For a drone's propeller motor we need the shaft that joins the turning bell to the bearings, 1,200 a year.

Heights count from the motor's mounting face. Two 6900 ball bearings (10 x 22 x 6 mm) sit at 0 to 6 and 11 to 17 mm, with a loose spacer between their inner rings. The aluminium bell has a 10 mm bore from 17 to 25 mm and rests on the upper inner ring. The propeller's hub plate lies on the bell at 25 mm. It is 5 mm thick with a 13 mm centre hole, and is screwed to the bell, so drive torque doesn't pass through the shaft. The hub must run true to the bearings.

The propeller pulls upward with up to 90 N at 4,650 rpm. An M6 screw with a washer comes from below and must clamp the inner rings, not the shaft's end. Rain and farm chemicals reach the motor.

The pull has to get from the bell down to the bearings, so I give the shaft a head. The bell pushes up against it, and the M6 screw and washer at the other end pass the force to the bearings' inner rings. Round the thread there are 50 mm² of steel, so 90 N is under 2 MPa. Stiffness and standard bearings set the 10 mm, not strength.

The shaft is turned from 303 stainless, which machines well and resists the wet, and its seats are ground. They measure 10.006 mm in the bearings and 10.03 mm in the bell, which is pressed on. A grinding wheel can't leave a square corner under the head: the radius that stays there would hold the head off the bell, whose bore has no chamfer. So the seat has a relief groove right under the head, 1 mm wide and 0.2 mm deep, and the bell is still pressed on over 7 mm.

The lower end stops 0.3 mm inside the bearing, so the washer clamps the rings. The head is 12.96 mm across and 2.5 mm high. It fits into the lower half of the hub's centre hole and centres the propeller on the same axis as the bearings.

CAD program (CadQuery, mm):

```python
"""Motor shaft."""

import math
import cadquery as cq

SHAFT_D = 10
BEARING_W = 6
SPACER_L = 5
BEARING_TOP = 2 * BEARING_W + SPACER_L
BELL_TOP = 25
PILOT_D, PILOT_H, SHAFT_THREAD = 13, 2.5, 10
SHAFT_RELIEF = (1, 0.2)  # wide and deep: lets the grinding wheel run out under the head


def tan(degrees):
    return math.tan(math.radians(degrees))


def about_z(*points):
    """A section (radius, z) revolved about z."""
    return cq.Workplane("XZ").polyline(points).close().revolve(360, (0, 0), (0, 1))


def tapped(d, core, start, thread, depth):
    """A blind tapped hole: the thread at its major diameter, and the core drill below it."""
    return about_z(
        (0, start),
        (d / 2, start),
        (d / 2, start + thread),
        (core / 2, start + thread),
        (core / 2, start + depth),
        (0, start + depth + core / 2 / tan(59)),
    )


def shaft_outline():
    """From the lower end: bearing seats, the press seat for the bell, its relief groove, and the head that centres the hub."""
    wide, deep = SHAFT_RELIEF
    r, press, head = SHAFT_D / 2 + 0.003, SHAFT_D / 2 + 0.015, PILOT_D / 2 - 0.02
    return [
        (r - 0.3, 0.3),
        (r, 0.6),
        (r, BEARING_TOP),
        (press, BEARING_TOP),
        (press, BELL_TOP - wide),
        (press - deep, BELL_TOP - wide),
        (press - deep, BELL_TOP),
        (head, BELL_TOP),
        (head, BELL_TOP + PILOT_H - 0.5),
        (head - 0.5, BELL_TOP + PILOT_H),
    ]


profile = shaft_outline()
shaft = about_z((0, profile[0][1]), *profile, (0, profile[-1][1]))
shaft = shaft.cut(tapped(6, 5, profile[0][1], SHAFT_THREAD, SHAFT_THREAD + 3))

result = shaft
```
